Closing the electronics end of a servo, this cover also carries a free-turning horn. Datum: its flat outer face, positive inward; x from the horn's axis to the rear.
- Body outline 40.5 x 20.5 mm, x from -10.25; seam at 3.6. The body's walls are 1.2 mm thick, and its screw pillars fill the corners to 2 mm past the case screws' centres.
- Circuit board underside at 3.1.
- Horn: bore 5.3 mm narrowing to 5.2, 5 mm long, from -0.45 to -5.45, kept by a 2.5 x 5 mm thread-forming screw with a 6.6 mm head. A hand pushes it sideways with 100 N at -4.7.
- Four 2 mm case screws at x -7.7 and 27.7, y ±7.7, with small heads 3.2 mm across and 1.3 mm high. The front heads must lie about flush.
- Bracket face at -5, with 2 mm screws at the rear pair and at x 15.3. A 20 mm wide arm on the horn swings 110 degrees each way from the front.
- Rubber grommet at x 1.3, y -10.25: sole at 1.25, 7.7 mm wide, with 10 mm ears inside the wall.
- 50,000 a year.

The push decides whether the horn's post can be plastic. At 100 N and a lever of 4.1 mm, a 5 mm post with its screw hole sees about 34 MPa, which PA6-GF30 carries, so post and cover are one injection moulding. A chamfer thickens the post's root, a pad 0.6 mm thick backs the floor behind it, and an 8 mm land takes the horn's thrust.

The bracket boss is 5 mm high with a pointed nose. Its 55 degree flanks pass 10.03 mm from the axis, so a bracket that keeps within them lets the arm swing 125 degrees. It is pocketed to a rim and three pillars; the two rear case screws pass through it, and the front ones are sunk 1.2 mm.

A lip 0.85 mm thick and 0.7 mm high enters the body to locate the cover. The grommet drops into an open slot from the seam side, and its ears bear on the wall behind.

CAD program (CadQuery, mm):

```python
"""Bottom cover."""

from math import copysign, radians, sin, tan
import cadquery as cq

LENGTH = 40.5
WIDTH = 20.5
FRONT = -WIDTH / 2
REAR = FRONT + LENGTH
CENTRE = FRONT + LENGTH / 2
LOW_SEAM = 3.6
CORNER_R, EDGE_R, SEAM_BREAK = 2, 0.5, 0.15
DRAFT = 0.5
WALL = 1.2
FIT = 0.1
INSIDE_R = 0.3
LIP = 0.85
LIP_H = 0.7
SCREW_INSET = 2.55
SCREW_FRONT, SCREW_REAR, SCREW_Y = FRONT + SCREW_INSET, REAR - SCREW_INSET, WIDTH / 2 - SCREW_INSET
FRONT_SCREWS = [(SCREW_FRONT, side * SCREW_Y) for side in (-1, 1)]
REAR_SCREWS = [(SCREW_REAR, side * SCREW_Y) for side in (-1, 1)]
PILOT_D = 1.65
CLEAR_D = 2.3
PILLAR_R = 2
SINK_D, SINK_DEPTH = 3.5, 1.2
BOSS_H, BOSS_INSET, BOSS_RIM = 5, 0.3, 1.3
NOSE_X, NOSE_R, FLANK_ANGLE, SHOULDER_R = 15.3, 2.5, 55, 2
BOSS_PILLAR_R = 3
BOSS_PILLAR_SHIFT = 0.4
POST_D, POST_L, POST_PILOT, LAND_D, LAND_H = 5, 5.6, 2.05, 8, 0.3
PAD_D, PAD_H = 10, 0.6  # the floor is thickened behind the post
DIMPLE_X, DIMPLE_D, DIMPLE_DEPTH = 9, 2.7, 0.35
HOOD_X = 1.3
HOOD_W = 7.7
SLOT_LOW = 1.25
GROMMET_T = WALL + FIT + LIP
EAR_W = 10
EAR_T = 0.95
AXIS = [(0, 0)]


def round_feature(spots, d, start, end, angle=DRAFT):
    """Pillars or holes, d across at the height start and narrowing toward end."""
    height = abs(end - start)
    far = d / 2 - height * tan(radians(angle))
    cone = cq.Solid.makeCone(
        d / 2, far, height, cq.Vector(0, 0, start), cq.Vector(0, 0, copysign(1, end - start))
    )
    return cq.Workplane().pushPoints(spots).eachpoint(cone)


def drafted(plan, start, end):
    """A plan drawn out from the height start to end, narrowing on the way."""
    return cq.Workplane(origin=(0, 0, start)).placeSketch(plan).extrude(end - start, taper=DRAFT)


def plate(x, y, length, width, radius=0.0):
    """A rectangular plan about x, y."""
    plan = cq.Sketch().push([(x, y)]).rect(length, width).reset()
    if radius:
        plan = plan.vertices().fillet(radius).reset()
    return plan


def room_plan(more):
    """The room between the walls and the four screw pillars, less a margin."""
    r = PILLAR_R + more
    return (
        cq.Sketch()
        .push([(CENTRE, 0)])
        .rect(LENGTH - 2 * (WALL + more), 2 * (SCREW_Y - r))
        .rect(2 * (SCREW_REAR - CENTRE - r), WIDTH - 2 * (WALL + more))
        .reset()
        .clean()
        .vertices("not(<X or >X or <Y or >Y)")
        .fillet(PILLAR_R + more / 2)
        .reset()
        .vertices("<X or >X or <Y or >Y")
        .fillet(2 * INSIDE_R)
        .reset()
    )


def hollow(plan, mouth, floor):
    """A drafted hollow with its floor rounded into the walls."""
    return drafted(plan, mouth, floor).faces(">Z" if floor > mouth else "<Z").edges().fillet(INSIDE_R)


def boss_plan(inset=0.0):
    """The five-sided outline of a bracket boss."""
    slant = radians(FLANK_ANGLE)
    half, back = WIDTH / 2 - BOSS_INSET - inset, REAR - BOSS_INSET - inset
    nose = NOSE_X - (NOSE_R - inset) / sin(slant)
    shoulder = nose + half / tan(slant)
    return (
        cq.Sketch()
        .polygon([(nose, 0), (shoulder, -half), (back, -half), (back, half), (shoulder, half), (nose, 0)])
        .vertices("not(<X or >X)")
        .fillet(SHOULDER_R - inset)
        .reset()
        .vertices(">X")
        .fillet(CORNER_R - BOSS_INSET - inset / 2)
        .reset()
        .vertices("<X")
        .fillet(NOSE_R - inset)
        .reset()
    )


def bracket_boss(cover):
    """The boss under the cover: a rim round a pocket, three pillars, and the free screw hole in its nose."""
    pillars = [(x - BOSS_PILLAR_SHIFT, y - copysign(BOSS_PILLAR_SHIFT, y)) for x, y in REAR_SCREWS]
    pocket = (
        hollow(boss_plan(BOSS_RIM), -BOSS_H, 0)
        .cut(round_feature([(NOSE_X, 0)], 2 * NOSE_R, 0, -BOSS_H))
        .cut(round_feature(pillars, 2 * BOSS_PILLAR_R, 0, -BOSS_H))
    )
    boss = drafted(boss_plan(), EDGE_R, -BOSS_H).faces("<Z").edges().fillet(0.3)
    return cover.union(boss).cut(pocket).cut(round_feature([(NOSE_X, 0)], PILOT_D, -BOSS_H, 0))


lip_top = LOW_SEAM + LIP_H
cover = (
    drafted(plate(CENTRE, 0, LENGTH, WIDTH, CORNER_R), LOW_SEAM, 0)
    .faces("<Z").edges().fillet(EDGE_R)
    .faces(">Z").edges().chamfer(SEAM_BREAK)
)
cover = bracket_boss(cover)

# Lip and inside
lip = drafted(room_plan(FIT), LOW_SEAM, lip_top).faces(">Z").edges().chamfer(0.2)
cover = cover.union(lip).cut(hollow(room_plan(FIT + LIP), lip_top, WALL))

# Slot for the grommet, open at the seam side; the ears bear on the inside of the wall
slot = plate(HOOD_X, -WIDTH / 2, HOOD_W, 4 * WALL)
ears = plate(HOOD_X, -WIDTH / 2 + GROMMET_T - EAR_T + 1, EAR_W + 4 * FIT, 2)
cover = cover.cut(drafted(slot, lip_top, SLOT_LOW)).cut(drafted(ears, lip_top, WALL))

# Idler post with its backing pad, thrust land and chamfered root
post = round_feature(AXIS, POST_D, -LAND_H, -POST_L).faces("<Z").edges().chamfer(0.3)
cover = (
    cover.union(round_feature(AXIS, PAD_D, WALL, WALL + PAD_H, angle=60))
    .union(round_feature(AXIS, LAND_D, 0, -LAND_H))
    .union(round_feature(AXIS, POST_D + 2 * INSIDE_R, -LAND_H, -LAND_H - INSIDE_R - FIT, angle=45))
    .union(post)
    .cut(round_feature(AXIS, POST_PILOT, -POST_L, 0.2))
)

# Case screws: sunk at the front, on the boss at the rear
cover = (
    cover.cut(round_feature(FRONT_SCREWS, SINK_D, 0, SINK_DEPTH))
    .cut(round_feature(FRONT_SCREWS, CLEAR_D - FIT, SINK_DEPTH, LOW_SEAM))
    .cut(round_feature(REAR_SCREWS, CLEAR_D, LOW_SEAM, -BOSS_H))
)

ball = (DIMPLE_D ** 2 / 4 + DIMPLE_DEPTH ** 2) / (2 * DIMPLE_DEPTH)
cover = cover.cut(cq.Workplane("XZ", origin=(DIMPLE_X, 0, DIMPLE_DEPTH - ball)).sphere(ball))

result = cover
```
